The trunk of a 2.5 kg fighting robot needs a skeleton for drives and electronics. Millimetres from the waist axis at hip height: x left, y back, z up.
- Three servos, 43 x 32 x 32.5, each with four M2 holes on a 27 square. Waist: shaft down, front face z 59.25, tail to the right. Shoulders: shafts outward at y 0, z 117.5, front faces x ±69.45, tails up.
- Each shaft's bearing flange lies 5.75 beyond that face, under a housing with M2 screws 27 x 19 apart.
- Controller: M3 holes 29 x 42 apart about z 121.5.
- Screws (x, z): chest ±22, 143 and ±40, 97; back cover ±5, 157 and ±41.5, 73; through bolts ±73, 137.5.
- Gabled caps on top, inside 21.4 wide and 12.6 high, screwed at x ±38.
- Arms turn beyond x ±79.5.
- Loads: 3.8 N m tilting a shoulder shaft, 4.0 N m waist torque, falls.
- Two a year.

Three drives must keep their places while blows try to twist the shoulders off. I make a tray, open to the back so that servos and board go in from there, and print it in PETG on its front wall. Floor, deck and shoulder walls then carry load along their layers.

- Front wall, bay floor and deck are one piece with each end wall. With the through bolts drawing chest and cover against it, each shoulder bay is a closed box against the 3.8 N m.
- Round each shaft the wall is 5.75 mm thick, which puts the bearing's flange in place. Screw heads are sunk until 3 mm is left.
- Servo screw holes are drilled to 2.05 mm, so that the screws bear on them. Waist torque gives 4.0 N m / (4 x 19.1 mm) = 52 N each, or 9 MPa.
- Windows lighten the front wall where the chest covers it.
- Notches in deck and sides let the leads out.

The part in CadQuery (millimetres):

```python
"""Torso frame. A tray, open to the back, with the waist servo on its floor and a shoulder servo in each upper corner."""

import math
import cadquery as cq

SHOULDER_X, SHOULDER_Z = 79.5, 117.5  # inner face of the shoulder base, on the shoulder pitch axis, from the middle of the hips
SERVO_W, SERVO_HEAD, SERVO_TAIL = 32, 11, 32  # width; from the shaft to each end
SERVO_PITCH = 27  # square of four M2 holes in each face
NEAR_HOLES = [(-SERVO_PITCH / 2, 0), (SERVO_PITCH / 2, 0)]
FAR_HOLES = [(x, -SERVO_PITCH) for x, _ in NEAR_HOLES]
CASE_HOLES = NEAR_HOLES + FAR_HOLES
SOCKETS = [(-6, -6), (6, -6)]  # x and z of the two bus sockets in the tail
HUB_D, HUB_RISE = 20, 4.75  # horn and idler hub: diameter, face above the case
WALL = 2
PLAY = 0.25  # a side, in printed pockets
M3 = 3.4
M2_FIT = 2.05  # drilled in a jig where a print takes a servo's torque: the screws bear on their holes, and need no friction
TAP_PILOT = 2.3
TAP_FREE = 3.2
INSERT_D = 4
INSERT_DEPTH = 6
HUB_WAY = HUB_D + 1  # opening that a hub turns in
BEARING_W = 4
OUTER_RING_BORE = 25
COLLAR_T = 0.7
SHIM_T = 0.3
SLEEVE_L = COLLAR_T + BEARING_W + SHIM_T
HORN_FLOAT = 0.3  # these horns have no centre screw and stand off the end of the spline, which so takes up the print's error and carries torque alone
MOUNT_T, MOUNT_SEAT = HUB_RISE + HORN_FLOAT + COLLAR_T, 3  # the wall between servo and bearing, and what is left under the case screws
DRIVEN_RISE = HUB_RISE + HORN_FLOAT + SLEEVE_L  # from the servo's face to the piece that it drives
HOUSING_R = 16
HOUSING_SCREWS = [(x, y) for x in (-13.5, 13.5) for y in (-9.5, 9.5)]
SMALL_INSERT_D, SMALL_INSERT_DEPTH = 3, 4.5  # M2 heat-set insert, and the depth of its hole
FRAME_TIERS = [(40, 56, 10), (47.5, 67, 6)]  # half width, underside, corner radius
FRAME_X = SHOULDER_X - HUB_RISE + WALL  # outside of the shoulder bays
FRAME_BAY, FRAME_TOP = SHOULDER_Z - SERVO_HEAD - PLAY - WALL, 152
FRAME_DECK = SHOULDER_Z + SERVO_TAIL + PLAY  # underside of the deck
FRAME_FRONT, FRAME_BACK = -18.5, 16.5  # depth
FRAME_INSIDE = -SERVO_W / 2 - PLAY
FLOOR_T = 3.25
WAIST_Z = FRAME_TIERS[0][1] + FLOOR_T - DRIVEN_RISE  # top of the pedestal
BAY_END = SHOULDER_X - DRIVEN_RISE  # inside of the wall that holds a shoulder servo
BAY_BOLTS = [(-73, 137.5), (73, 137.5)]  # through cover and end wall into the chest: they close each bay to a box
BAY_RIB = 7
LEAD_NOTCH_Z = 88  # where the leg leads leave the frame
FRAME_WINDOWS = [(0, 121.5, 56, 30), (-8, 80, 34, 26)]  # x, z, width and height, behind the chest
PLUG_WAY = (48.5, 11, 12)  # hole in the deck over the plug of each shoulder servo: x, width and depth
CHEST_SCREWS = [(-22, 143), (22, 143), (-40, 97), (40, 97)]
CAP_X, CAP_HALF, CAP_H, CAP_WALL = 26.5, 14, 16.5, 2.5  # gabled caps over the shoulder servos
CAP_SCREW_X = 38
CAP_BOSS = 4  # half width of the gable that takes the screws
NECK_W, NECK_H, NECK_FRONT = 20, 10, 7  # block on the deck behind the head, for the cover's upper screws
LEDGE_Y, LEDGE_H = (5, 7), 11  # rib across the deck behind the head, from cap to cap
NECK_SCREWS, POST_SCREWS = [(x, FRAME_TOP + NECK_H / 2) for x in (-5, 5)], [(-41.5, 73), (41.5, 73)]
COVER_SCREWS = NECK_SCREWS + POST_SCREWS
COVER_POST = (8.5, 10)
BOARD_Z, BOARD_LIFT = 121.5, 5
BOARD_HOLES = [(x, y) for x in (-14.5, 14.5) for y in (-21, 21)]
DECK_NOTCH = (11, 26)  # where the arm leads and the two pigtails leave the frame


def front_plane(y):
    """Across the robot at y: sketch x and y are x and z, and its normal points forward."""
    return cq.Plane.named("XZ", origin=(0, y, 0))


def back_plane(y):
    """Across the robot at y, with its normal to the back."""
    return cq.Plane(origin=(0, y, 0), xDir=(-1, 0, 0), normal=(0, 1, 0))


def bore(plane, spots, diameter, depth):
    """Cutters for holes, from a plane whose normal points out of the part."""
    return cq.Workplane(plane).pushPoints(spots).circle(diameter / 2).extrude(-depth)


def block(x, y, z):
    """A box between limits."""
    middle = (sum(x) / 2, sum(y) / 2, sum(z) / 2)
    return cq.Workplane("XY", origin=middle).box(abs(x[1] - x[0]), abs(y[1] - y[0]), abs(z[1] - z[0]))


CAP_SLOPE = math.atan2(CAP_H, CAP_HALF)


def cap_screw_plane(side, way):
    """Where a cap's screw bears, on the front (-1) or back (1) slope."""
    normal = cq.Vector(0, way * math.sin(CAP_SLOPE), math.cos(CAP_SLOPE))
    origin = cq.Vector(side * CAP_SCREW_X, way * CAP_HALF * 0.68, FRAME_TOP + CAP_H * 0.32) - normal * 0.5
    return cq.Plane(origin=origin, xDir=(1, 0, 0), normal=normal)


def frame_outline(inset=0.0):
    (x1, z1, _), (x2, z2, _) = FRAME_TIERS
    top = FRAME_DECK if inset else FRAME_TOP
    floor = z1 + FLOOR_T if inset else z1
    steps = [(x1, z2), (x2, z2), (x2, FRAME_BAY), (FRAME_X, FRAME_BAY)]
    half = [(x1 - inset, floor), *[(x - inset, z + inset) for x, z in steps], (FRAME_X - inset, top)]
    return [*half, *[(-x, z) for x, z in reversed(half)]]


def tray(inset, front):
    body = cq.Workplane(front_plane(FRAME_BACK)).polyline(frame_outline(inset)).close().extrude(FRAME_BACK - front)
    for half, _, radius in FRAME_TIERS:
        body = (
            body.edges("|Z and <Y")
            .filter(lambda e: abs(abs(e.Center().x) - half + inset) < 0.01)
            .fillet(radius - inset)
        )
    return body


def mount_planes():
    """The outside of the three walls that hold a servo by its front face, each on its shaft; the servo's tail lies toward -y."""
    waist = cq.Plane(origin=(0, 0, WAIST_Z + DRIVEN_RISE - MOUNT_T), xDir=(0, 1, 0), normal=(0, 0, -1))
    shoulders = [
        cq.Plane(origin=(side * (BAY_END + MOUNT_T), 0, SHOULDER_Z), xDir=(0, -side, 0), normal=(side, 0, 0))
        for side in (1, -1)
    ]
    return [waist, *shoulders]


def housing_boss():
    x, y = HOUSING_SCREWS[-1]
    ear = SMALL_INSERT_D
    return (
        cq.Workplane("XY")
        .rect(2 * (x + ear), 2 * (y + ear))
        .extrude(-MOUNT_T)
        .edges("|Z")
        .fillet(ear)
        .union(cq.Workplane("XY").circle(HOUSING_R).extrude(-MOUNT_T))
        .edges("|Z")
        .filter(lambda e: abs(math.hypot(e.Center().x, e.Center().y) - HOUSING_R) < 0.01)
        .fillet(2)
    )


def servo_mount(body, plane):
    """A boss that carries the bearing outside and the servo inside."""
    boss = housing_boss().val().moved(cq.Location(plane))
    return (
        body.union(cq.Workplane(obj=boss))
        .cut(bore(plane, [(0, 0)], HUB_WAY, MOUNT_T))
        .cut(bore(plane, [(0, 0)], OUTER_RING_BORE, MOUNT_T - MOUNT_SEAT))
        .cut(bore(plane, CASE_HOLES, M2_FIT, MOUNT_T))
        .cut(bore(plane, CASE_HOLES, 4.5, MOUNT_T - MOUNT_SEAT))
        .cut(bore(plane, HOUSING_SCREWS, SMALL_INSERT_D, SMALL_INSERT_DEPTH))
    )


back = back_plane(FRAME_BACK)
board_posts = [(x, BOARD_Z + y) for x, y in BOARD_HOLES]
rib = (BAY_BOLTS[1][1] - BAY_RIB / 2, BAY_BOLTS[1][1] + BAY_RIB / 2)

frame = tray(0, FRAME_FRONT).cut(tray(WALL, FRAME_INSIDE))
cover_posts = (
    cq.Workplane(front_plane(FRAME_BACK))
    .pushPoints(POST_SCREWS)
    .rect(*COVER_POST)
    .extrude(INSERT_DEPTH + 3)
    .edges("|Y")
    .fillet(1)
)
frame = (
    frame.union(cover_posts)
    .union(block((-NECK_W / 2, NECK_W / 2), (NECK_FRONT, FRAME_BACK), (FRAME_TOP, FRAME_TOP + NECK_H)))
    .union(block((PLAY - CAP_X, CAP_X - PLAY), LEDGE_Y, (FRAME_TOP, FRAME_TOP + LEDGE_H)))
)
for x, z, width, height in FRAME_WINDOWS:
    window = (
        cq.Workplane(front_plane(FRAME_INSIDE))
        .center(x, z)
        .rect(width, height)
        .extrude(FRAME_INSIDE - FRAME_FRONT)
        .edges("|Y")
        .fillet(5)
    )
    frame = frame.cut(window)
frame = (
    frame.cut(bore(back, COVER_SCREWS, INSERT_D, INSERT_DEPTH))
    .union(
        cq.Workplane(front_plane(FRAME_INSIDE + BOARD_LIFT)).pushPoints(board_posts).circle(INSERT_D).extrude(BOARD_LIFT)
    )
    .cut(bore(back_plane(FRAME_INSIDE + BOARD_LIFT), board_posts, INSERT_D, INSERT_DEPTH))
    .cut(bore(front_plane(FRAME_FRONT), CHEST_SCREWS, TAP_FREE, FRAME_INSIDE - FRAME_FRONT))
)

gable_half = CAP_HALF - CAP_WALL / math.sin(CAP_SLOPE)
gable = [
    (-gable_half, FRAME_TOP),
    (gable_half, FRAME_TOP),
    (0, FRAME_TOP + gable_half * CAP_H / CAP_HALF),
]
for side in (1, -1):
    # end wall
    frame = frame.union(block((side * BAY_END, side * FRAME_X), (FRAME_FRONT, FRAME_BACK), (FRAME_BAY, FRAME_TOP)))
    # the bearing's housing lies here
    frame = frame.cut(
        block((side * (BAY_END + MOUNT_T), side * FRAME_X), (-FRAME_BACK, FRAME_BACK), (FRAME_BAY, rib[0]))
    )
    frame = frame.cut(
        block((side * (BAY_END + MOUNT_SEAT), side * FRAME_X), (FRAME_INSIDE, FRAME_BACK), (rib[1], FRAME_DECK))
    )
    plug_way = (
        cq.Workplane("XY", origin=(side * PLUG_WAY[0], side * SOCKETS[1][0], FRAME_TOP))
        .rect(*PLUG_WAY[1:])
        .extrude(FRAME_DECK - FRAME_TOP)
        .edges("|Z")
        .fillet(2.5)
    )
    deck_notch = (
        cq.Workplane("XY", origin=(side * sum(DECK_NOTCH) / 2, LEDGE_Y[1] + FRAME_BACK / 2, FRAME_TOP))
        .rect(DECK_NOTCH[1] - DECK_NOTCH[0], FRAME_BACK)
        .extrude(FRAME_DECK - FRAME_TOP)
        .edges("|Z")
        .fillet(2.5)
    )
    frame = frame.cut(plug_way).cut(deck_notch)
    frame = frame.cut(block((side * 44, side * 50), (6, FRAME_BACK), (LEAD_NOTCH_Z - 6, LEAD_NOTCH_Z + 6)))
    frame = frame.union(
        cq.Workplane("YZ", origin=(side * CAP_SCREW_X, 0, 0)).polyline(gable).close().extrude(CAP_BOSS, both=True)
    )
    for way in (1, -1):
        frame = frame.cut(bore(cap_screw_plane(side, way), [(0, 0)], TAP_PILOT, 10.4))
for plane in mount_planes():
    frame = servo_mount(frame, plane)
frame = frame.cut(bore(back, BAY_BOLTS, M3, FRAME_BACK - FRAME_FRONT))

result = frame
```
